120,000 a year: the outer half of a toy robot's right shin. From the knee axis, x runs back, y up and w outward from the seam. The thigh's round tongue, radius 12.7, fills w ±14.2. The inner half sends a 7.5 mm tube through it to w 14.3, and another at (−9.6, −46.8) to w 14.8; each ends in a 5.6 mm cup, 0.8 deep, and passes a 2.6 mm tapping screw. A link with an eye of 5.1 mm, w ±4.3, turns at (19.5, 0) and pulls or pushes with up to 60 N; the inner half has a socket for its pin from w −4.6. It also has a 2.65 mm hole at (29, −35), from w −18.5 to −21.5. The foot turns at (14.5, −74.15), with its face at w 19.6 and a 7.55 mm bore at w 15, widening outward. A hollow silver disc, 33.8 mm across with a rim 1.4 mm wide and a 3.6 mm peg, must sit over the ankle, its rim at w 26.5. The foot motor's two 1 mm leads come down from the thigh at the seam, past the shell's top edge in front of the tongue; a second link, w −4.5 to 1.5, runs inside from (−6.2, −4.4) to (33.5, −66.15).

The link's 60 N is the load to design for. I mould its pin in one with the shell: 5 mm at the seam, thicker toward its root, and running on to w −6.9 into the other half's socket. Held at both ends over about 17 mm, it bends at about 16 MPa, which ABS bears.

The shell has 1.6 mm walls. Two 5.5 mm bosses with pilot holes stand in the cups, the knee's at w 13.5 and the lower one at w 14. At the calf, far from both screws, a stub 2.4 mm thick and 2.5 mm long lines up the halves. It stands on a 5 mm post, about 20 mm long, that ends at the seam. A slender peg down to the inner half's hole at its present depth would be 41 mm long, and half a newton would bend it by 1 mm; this post takes about 30 N for that. I ask the inner half's designer to raise its 5 mm post and 2.65 mm hole to the seam, the hole 3 mm deep, as side −1 of the program has them; without that the stub meets nothing. That post, about 23 mm long, takes about 20 N for 1 mm.

A hollow 7.4 mm pin carries the foot. Crossed ribs back the ears beside thigh and foot. On the outside a 3.7 mm hole takes the silver disc's peg. The ear there keeps its full 33 mm up to w 26.5, square inside and out, so that the disc's rim, 31 mm inside, bears on it 1 mm wide all round. A bevel like the knee's would leave a flat only 28.6 mm across, and the rim would hang at least 1.2 mm above the bevel. Three shallow slashes decorate the shin.

CAD program (CadQuery, mm):

```python
"""Right shin outer: the left one, mirrored, so that w runs along -Z."""

import math
import cadquery as cq


def lean(degrees):
    return math.tan(math.radians(degrees))


def pair(value):
    return value if isinstance(value, tuple) else (value, value)


def polar(r, degrees, at=(0, 0)):
    return (at[0] + r * math.cos(math.radians(degrees)), at[1] + r * math.sin(math.radians(degrees)))


def plus(a, b):
    return (a[0] + b[0], a[1] + b[1])


def rect(x0, y0, x1, y1):
    return [(x0, y0), (x1, y0), (x1, y1), (x0, y1)]


WALL = 1.6
DRAFT = 2  # shells
TAPER = 0.7  # ribs, bosses, pins and bores
SHUT_OFF = 3  # edges of windows, notches and open ends, where cavity and core shut on each other
RIB = 1.2
SMOOTH = 99  # an ease that runs from one corner into the next
ANKLE = (14.5, -74.15)
KNEE_R, KNEE_IN, KNEE_OUT = 13, 14.5, 22.5  # the shin's ears: radius, inner face, outer face
# each row: y at the front and rear, x at the front and rear, depth, bevel, drop, ease
SHIN = [((-3.6, -4), -24, 16, 17, 4, 3, 0), ((-10, -12), -29.5, 24, 19.5, 5, 4, 1.5), ((-30, -28), -21, 35, 21, 5.5, 4, SMOOTH),
        ((-48, -50), -18, 43, 24.5, (6, 8), 5, SMOOTH), ((-62, -66), -18, 43.5, 25.5, (6, 8), 5, 2), ((-67, -70.5), -15, 41, 24, 5, 4, 0)]
POUCH = [((1, 11), 8, 26.5, 13, (2.5, 3), 3, 0), ((-4, 1), 7.5, 28.5, 14, (2.5, 4), 3.5, 4), ((-14, -13), 7, 24, 13, (2.5, 3), 3, 0)]
ANKLE_R, ANKLE_IN, ANKLE_OUT = 17, 20, 26.5
BIG = (2.6, 8, 1.6)  # screw: diameter, length, floor under its head
PEG_D = 2.4
GLUE_GAP = 0.1
LEAD_IN = 0.3
KNEE_PIN = (19.5, 0)
LINK_PIN_D = 5
LINK_HALF = 4.3
ANKLE_PIN_D = 7.4
PIN_SOCKET = 2.6
SHIN_SCREWS = [((0, 0), 13.5), ((-9.6, -46.8), 14)]
SHIN_PEG, SHIN_PEG_POST, SHIN_PEG_LONG = (29, -35), 5, 2.5  # a short stub between two stout posts that end at the seam


def strip(a, b, wide):
    """The outline of a bar from a to b."""
    a, b = cq.Vector(a), cq.Vector(b)
    n = (b - a).normalized().cross(cq.Vector(0, 0, wide / 2))
    return [(p.x, p.y) for p in (a + n, b + n, b - n, a - n)]


def mitres(outline):
    """For each corner, its shift when all edges move inward by 1."""
    p = [cq.Vector(q) for q in outline]
    hand = math.copysign(1, sum(a.cross(b).z for a, b in zip(p, p[1:] + p[:1])))
    n = [cq.Vector(0, 0, hand).cross((b - a).normalized()) for a, b in zip(p, p[1:] + p[:1])]
    return [(a + b) / (1 + a.dot(b)) for a, b in zip(n[-1:] + n, n)]


def contour(outline, r, z, by=0):
    """The convex outline at height z with its corners rounded by r, moved inward."""
    p = [cq.Vector(q[0] + m.x * by, q[1] + m.y * by, z) for q, m in zip(outline, mitres(outline))]
    if not r:
        return cq.Wire.makePolygon(p, close=True)
    radius, ends = r - by, []
    for k, corner in enumerate(p):
        a, b = (p[k - 1] - corner).normalized(), (p[(k + 1) % len(p)] - corner).normalized()
        half = math.acos(a.dot(b)) / 2
        ends.append((corner + a * (radius / math.tan(half)),
                     corner + (a + b).normalized() * (radius * (1 / math.sin(half) - 1)),
                     corner + b * (radius / math.tan(half))))
    edges = []
    for arc, following in zip(ends, ends[1:] + ends[:1]):
        edges += [cq.Edge.makeThreePointArc(*arc), cq.Edge.makeLine(arc[2], following[0])]
    return cq.Wire.assembleEdges(edges)


def slab(outline, z0, z1, r=0, draft=TAPER):
    """A drafted extrusion: the outline holds at z0 and narrows toward z1."""
    wires = [contour(outline, r, z0), contour(outline, r, z1, abs(z1 - z0) * lean(draft))]
    return cq.Workplane(obj=cq.Solid.makeLoft(wires, True))


def rib(a, b, z0, z1, thick=RIB):
    """A rib from a to b whose tip is at z0; it thickens toward its root at z1."""
    return slab(strip(a, b, thick), z0, z1, draft=-TAPER)


def post(at, d, z0, z1, draft=TAPER):
    """A round boss, pin or hole: d holds at z0 and narrows toward z1."""
    base, high = cq.Plane((*at, z0), (0.8, 0.6, 0), (0, 0, z1 - z0)), abs(z1 - z0)
    if draft:
        body = cq.Solid.makeCone(d / 2, d / 2 - high * lean(draft), high)
    else:
        body = cq.Solid.makeCylinder(d / 2, high)
    return cq.Workplane(obj=body.moved(base.location))


def spun(profile, at=(0, 0)):
    """A profile of (radius, height) revolved about Z; its ends are closed to the axis."""
    points = [(0, profile[0][1]), *profile, (0, profile[-1][1])]
    plane = cq.Plane((*at, 0), (0.8, 0.6, 0), (0.6, -0.8, 0))
    return cq.Workplane(plane).polyline(points).close().revolve(360, (0, 0), (0, 1))


def eased(points, eases):
    """A line with eased corners, as the control points of straight and curved stretches."""
    cuts, out = [], []
    legs = [(k, k + 1) for k in range(len(points) - 1)]
    for i, j in legs:
        run = points[j] - points[i]
        a, b = (min(eases[k] / run.Length, 0.42) for k in (i, j))
        if eases[i] == eases[j] == SMOOTH:
            a, b = 0.5, 0.5
        elif eases[i] == SMOOTH:
            a = 1 - b
        elif eases[j] == SMOOTH:
            b = 1 - a
        cuts.append([points[i] + run * a, points[j] - run * b])
    for i, j in legs:
        if eases[i]:
            out.append([cuts[i - 1][1], points[i], cuts[i][0]])
        if SMOOTH not in (eases[i], eases[j]):
            out.append(cuts[i])
    return out


def inward(rings, wall, past):
    """The rings of a cage moved inward by the wall; an end with a past runs out by that much."""
    count = len(rings[0])
    middle = sum((p for ring in rings for p in ring), cq.Vector()) / (len(rings) * count)
    quads = {(i, j): (rings[i][j], rings[i][j + 1], rings[i + 1][j + 1], rings[i + 1][j])
             for i in range(len(rings) - 1) for j in range(count - 1)}
    area = {key: (c - a).cross(d - b) for key, (a, b, c, d) in quads.items()}
    hand = math.copysign(1, sum(area[key].dot(middle - quads[key][0]) for key in quads))
    out = []
    for i, ring in enumerate(rings):
        planes = []
        if i in (0, len(rings) - 1):
            n = sum((a.cross(b) for a, b in zip(ring, ring[1:] + ring[:1])), cq.Vector()).normalized()
            planes = [(n * math.copysign(1, n.dot(middle - ring[0])), wall if past[i > 0] is None else -past[i > 0], 1e8)]
        out.append([])
        for j, p in enumerate(ring):
            near = [area[key].normalized() * hand for key in ((i - 1, j - 1), (i - 1, j), (i, j - 1), (i, j)) if key in area]
            terms = planes + [(n, wall, 40 if abs(n.z) < 0.1 else 1) for n in near]
            terms += [(cq.Vector(e), 0, 0.03) for e in ((1, 0, 0), (0, 1, 0), (0, 0, 1))]
            a, b, c = [sum((n * (w * n.toTuple()[k]) for n, _, w in terms), cq.Vector()) for k in range(3)]
            goal = sum((n * (w * d) for n, d, w in terms), cq.Vector())
            rim = j in (0, count - 1)
            if rim:  # the rim stays in the parting plane
                a, b, c, goal = cq.Vector(a.x, a.y, 0), cq.Vector(b.x, b.y, 0), cq.Vector(0, 0, 1), cq.Vector(goal.x, goal.y, 0)
            shift = cq.Vector(goal.dot(b.cross(c)), a.dot(goal.cross(c)), a.dot(b.cross(goal))) / a.dot(b.cross(c))
            moved = p + shift
            if not rim:
                for n, d, _ in planes:
                    moved = moved + n * (d - n.dot(shift))
            out[-1].append(moved)
    return out


def patch(net):
    """The Bezier surface over a net of two or three control points each way."""
    if len(net) > len(net[0]):
        net = list(zip(*net))
    face = cq.Face.makeRuledSurface(cq.Edge.makeBezier(list(net[0])), cq.Edge.makeBezier(list(net[-1])))
    surface = face._geomAdaptor()
    if len(net) == 3:  # curved both ways
        surface.IncreaseDegree(2, 2)
        for i, line in enumerate(net, 1):
            for j, p in enumerate(line, 1):
                surface.SetPole(i, j, p.toPnt())
    return face.trim(surface.UKnot(1), surface.UKnot(surface.NbUKnots()), surface.VKnot(1), surface.VKnot(surface.NbVKnots()))


def flat_face(stretches):
    """A plane face within straight and curved stretches."""
    edges = [cq.Edge.makeLine(*s) if len(s) == 2 else cq.Edge.makeBezier(s) for s in stretches]
    return cq.Face.makeFromWires(cq.Wire.assembleEdges(edges), [])


def cage(rings, across, along, wall=0, past=(None, None)):
    """A solid lofted through rings of corner points, flat at both ends, its edges eased across and along. The rings start and end in the parting plane."""
    if wall:
        rings = inward(rings, wall, past)
    if wall > 1:
        across, along = ([e if e > 2 else 0 for e in eases] for eases in (across, along))
    sections, faces = [eased(ring, across) for ring in rings], []
    for stretch in zip(*sections):
        for net in zip(*(eased(column, along) for column in zip(*stretch))):
            a, b, c, d = net[0][0], net[0][-1], net[-1][-1], net[-1][0]
            flat = len(net) == len(net[0]) == 2 and abs((b - a).cross(d - a).normalized().dot(c - a)) < 1e-8
            faces.append(cq.Face.makeFromWires(cq.Wire.makePolygon([a, b, c, d], close=True), []) if flat else patch(net))
    shut = [[ring[0], ring[-1]] for ring in (rings[0], rings[-1])]
    faces += [flat_face(sections[0] + shut[:1]), flat_face(sections[-1] + shut[1:])]
    faces.append(flat_face(eased([r[0] for r in rings], along) + eased([r[-1] for r in rings], along) + shut))
    return cq.Workplane(obj=cq.Solid.makeSolid(cq.Shell.makeShell(faces)))


def limb(rows, rim, wall=0, crown=0, ease=1.5, past=(None, None)):
    """One half of a faceted link, through its rows. With wall: the room inside it. rim: the row at an open end, which leans as a shut-off."""
    ends = [(cq.Vector(x0, y[0], 0), cq.Vector(x1, y[1], 0)) for y, x0, x1, *_ in rows]
    outline = [e[0] for e in ends] + [e[1] for e in reversed(ends)]
    leans = [m * lean(DRAFT) for m in mitres(outline)]
    # the rim's corners move back along the sides
    beside, across = rim + (1 if rim == 0 else -1), (ends[rim][1] - ends[rim][0]).normalized()
    for k, j in ((rim, beside), (-1 - rim, -1 - beside)):
        back = outline[j] - outline[k]
        leans[k] = leans[k] + back * ((lean(SHUT_OFF) - lean(DRAFT)) / back.cross(across).Length)
    rings = []
    for k, (row, (front, rear)) in enumerate(zip(rows, ends)):
        deep, bevels, drop = row[3], pair(row[4]), row[5]
        way = (rear - front).normalized()
        halves = [[p + m * h + way * u + cq.Vector(0, 0, h) for u, h in ((0, 0), (0, deep - drop), (bevel, deep))]
                  for p, m, bevel in ((front, leans[k], bevels[0]), (rear, leans[-1 - k], -bevels[1]))]
        top = []
        if crown:
            top = [(halves[0][2] + halves[1][2]) / 2 + (leans[k] + leans[-1 - k]) * (crown / 2) + cq.Vector(0, 0, crown)]
        rings.append(halves[0] + top + halves[1][::-1])
    if crown:  # the crowned ends stay flat
        for ring in (rings[0], rings[-1]):
            n = (ring[-1] - ring[0]).cross(ring[2] - ring[0]).normalized()
            ring[3] = ring[3] - n * n.dot(ring[3] - ring[0])
    eases = [0, ease, ease, *([SMOOTH] if crown else []), ease, ease, 0]
    return cage(rings, eases, [r[6] for r in rows], wall, past)


def shin_skin(wall=0, past=(None, None)):
    return limb(SHIN, len(SHIN) - 1, wall, 2, past=past)


def ear(at, r, z0, z1, wall=0, bevelled=True):
    """A round cap over a joint, with a bevelled rim, or a square one that seats a disc."""
    if bevelled:
        rim = [(r - wall - 0.2, z1 - 2.2 - wall / 2), (r - 2.4 - wall / 2, z1 - wall)]
    else:
        rim = [(r - wall - 0.2, z1 - wall)]
    return spun([(r - wall + 0.2, z0), *rim], at)


def ears(wall=0):
    knee = ear((0, 0), KNEE_R, 0, KNEE_OUT, wall)
    return knee.add(ear(ANKLE, ANKLE_R - 0.3, 0, ANKLE_OUT, wall, False))  # the outer ankle seats the silver disc


def link_pin(root, tip, at):
    """A drafted pin for the thigh link, which has its true size in the link's middle; root and tip are measured from there."""
    way = math.copysign(1, root)
    r = lambda z: LINK_PIN_D / 2 + way * z * lean(TAPER)
    return spun([(r(root), root), (r(tip), tip + way * LEAD_IN), (r(tip) - LEAD_IN, tip)], at)


def fork(at, r, z):
    return post(at, 2 * r, z, 0, -SHUT_OFF).cut(post(at, 13, -1, 40, 0))


def make_left_shin_outer():
    d, long, floor = BIG

    # bosses, pins and ribs that stay standing in the room
    pin = link_pin(30, -LINK_HALF - PIN_SOCKET, KNEE_PIN)
    keep = cq.Workplane("XY")
    for at, meet in SHIN_SCREWS:
        keep.add(post(at, 2 * d + 0.3, meet, 48, -TAPER))
    keep.add(post(ANKLE, ANKLE_PIN_D, 15.5, 40, -TAPER))
    for at, z in (((0, 0), KNEE_IN), (ANKLE, ANKLE_IN)):
        for a in (45, 135):
            keep.add(rib(polar(6, a, at), polar(-6, a, at), z, 40))
    keep.add(pin)
    keep.add(post(SHIN_PEG, SHIN_PEG_POST, 0.1, 40, -TAPER))
    keep.add(post(ANKLE, 2 * (ANKLE_R + WALL), ANKLE_OUT - WALL, 40, -1))

    # a half shell: the outside less its room; the link pin reaches past the parting plane
    outside = shin_skin().union(limb(POUCH, 0).add(ears()))
    room = shin_skin(WALL, (None, 0)).union(limb(POUCH, 0, WALL, past=(0, None)).add(ears(WALL)))
    below = cq.Workplane("XY").box(800, 800, 99, centered=(True, True, False)).translate((0, 0, -99))
    part = outside.cut(room.cut(keep)).union(pin.intersect(below))

    part = part.union(post(SHIN_PEG, PEG_D, 0.5, -SHIN_PEG_LONG))
    part = part.cut(post(ANKLE, 3.6 + GLUE_GAP, 40, 23, 0))

    # shallow slashes in the skin
    under = shin_skin(0.45)
    for a, b in (((-16, 37), (-6, 48)), ((-13, 28), (-1, 42.5)), ((-9.5, 19.5), (5, 37))):
        slash = strip(plus(ANKLE, a), plus(ANKLE, b), 2.6)
        part = part.cut(slab(slash, 4, 45, 1.2, -TAPER).cut(under))

    part = part.cut(post(ANKLE, 4.6, 14, ANKLE_OUT - 2.8))
    button = spun([(4.9, KNEE_OUT - 0.8), (3.6, KNEE_OUT - 0.25), (1.5, KNEE_OUT - 0.05)])
    part = part.cut(spun([(6.2, KNEE_OUT - 0.7), (7, KNEE_OUT + 0.1)]).cut(button))
    for at, meet in SHIN_SCREWS:
        part = part.cut(post(at, 0.8 * d + 0.04, meet - 1, meet + long - floor + 0.8))

    # the forks: round the thigh's tongue and the foot's
    return (
        part.cut(fork((0, 0), KNEE_R + 0.45, KNEE_IN))
        .cut(fork(ANKLE, ANKLE_R + 0.55, ANKLE_IN))
        .cut(slab(rect(-21, -8, -9, 0), 0, 2.5, draft=SHUT_OFF))
    )


piece = make_left_shin_outer()

result = piece.mirror("XY")
```
